Design the sliding catch that locks a gripper to a robot. It lives in the gripper's top plate under a steel keeper, and a thumb pushes it in.

Datum: the fixed stud's axis, +X toward the thumb, z = 0 at the catch's underside. The stud's head is 13.9 mm across. Its upper side starts at z = 0.15 and rises inward at 8° to a 7 mm neck, which has a 0.5 mm radius at its foot. The pocket runs from x = -12 to 14.3, is 21.2 mm wide and 4 mm high, with a 12.6 mm wide way out at +X. Two springs at y = ±8.5 push on its rear end at x = -9, with 19 N together, toward +X. A moulded button fits on its outer end from x = 42, with a slot of 3.95 x 16.05 mm, 6 mm deep.

Pushed in by 3 mm, it must free the head. It carries 660 N and must not creep open. 5,000 a year.

A flat catch would need play to engage, and the gripper would rattle. So the underside behind the hole is an 8° wedge that the springs drive up the stud's head. The pocket gives it 0.8 mm of spare travel, to take up 0.11 mm of wear or tolerance. With a sharp lower edge on its hole it could use only 0.37 mm, which takes up 0.05 mm: there the edge would meet the radius at the neck's foot. So the hole has a 1 mm countersink below, of which the wedge leaves 0.56 mm at the back. That clears the radius over the whole 0.8 mm, and 2.1 mm of the wedge still lies on the head. The load rubs on two faces, head and keeper, so it stays shut if friction is above about 0.07 on each.

The 14.6 mm hole sits 3 mm off the stud's axis when shut. Pushed in, it is concentric and passes the head with 0.35 mm all round. A countersink on top leads the stud in.

The outline is laser-cut from 5 mm sheet, as 4 mm would leave only 0.05 mm a face for the sheet's tolerance and the warp of hardening. Both faces are milled to 4.2 mm, then hole and wedge are milled. The stud slides over it at every change, so it is 420 stainless, hardened to 48 HRC, then ground on both faces to 3.9 mm for an easy slide. The rear end stays square to seat the springs, and a 12 mm tongue ends in a 16 mm wide tang for the button.

CAD program (build123d, mm):

```python
"""Latch. The wedge behind its hole rides up on the stud's head and draws the plate tight; pushed in, the hole lets the head pass"""

from build123d import *

LATCH_W = 21
LATCH_T = 3.9
LATCH_SPAN = (-9, 13.5)
TONGUE_W = 12
LATCH_HOLE = 14.6
LATCH_TRAVEL = 3
WEDGE = 8
WEDGE_SPAN = (-8, 2)
BUTTON_AT = 42
TANG = (6, 16)


def wedge_plane():
    return Plane(Pos(WEDGE_SPAN[0], 0, 0) * Rot(0, -WEDGE, 0))


def latch_outline():
    with BuildSketch() as sketch:
        with Locations((LATCH_SPAN[0], 0)):
            RectangleRounded(LATCH_SPAN[1] - LATCH_SPAN[0], LATCH_W, 2, align=(Align.MIN, Align.CENTER))
            Rectangle(-LATCH_SPAN[0], LATCH_W, align=(Align.MIN, Align.CENTER))
        Rectangle(BUTTON_AT, TONGUE_W, align=(Align.MIN, Align.CENTER))
        with Locations((BUTTON_AT, 0)):
            RectangleRounded(*TANG, 1, align=(Align.MIN, Align.CENTER))
    return sketch.sketch


with BuildPart() as latch:
    extrude(latch_outline(), LATCH_T)
    with Locations((LATCH_TRAVEL, 0, LATCH_T)):
        CounterSinkHole(LATCH_HOLE / 2, LATCH_HOLE / 2 + 1, counter_sink_angle=90)
    with Locations((LATCH_TRAVEL, 0, 0)):  # countersunk below too, so that the wedge's edge clears the radius at the neck's foot
        Cone(LATCH_HOLE / 2 + 1, LATCH_HOLE / 2 - 1, 2, align=(Align.CENTER, Align.CENTER, Align.MIN), mode=Mode.SUBTRACT)
    with BuildSketch(wedge_plane()):
        Rectangle(WEDGE_SPAN[1] - WEDGE_SPAN[0], 2 * LATCH_W, align=(Align.MIN, Align.CENTER))
    extrude(amount=-LATCH_T, mode=Mode.SUBTRACT)

result = latch.part
```
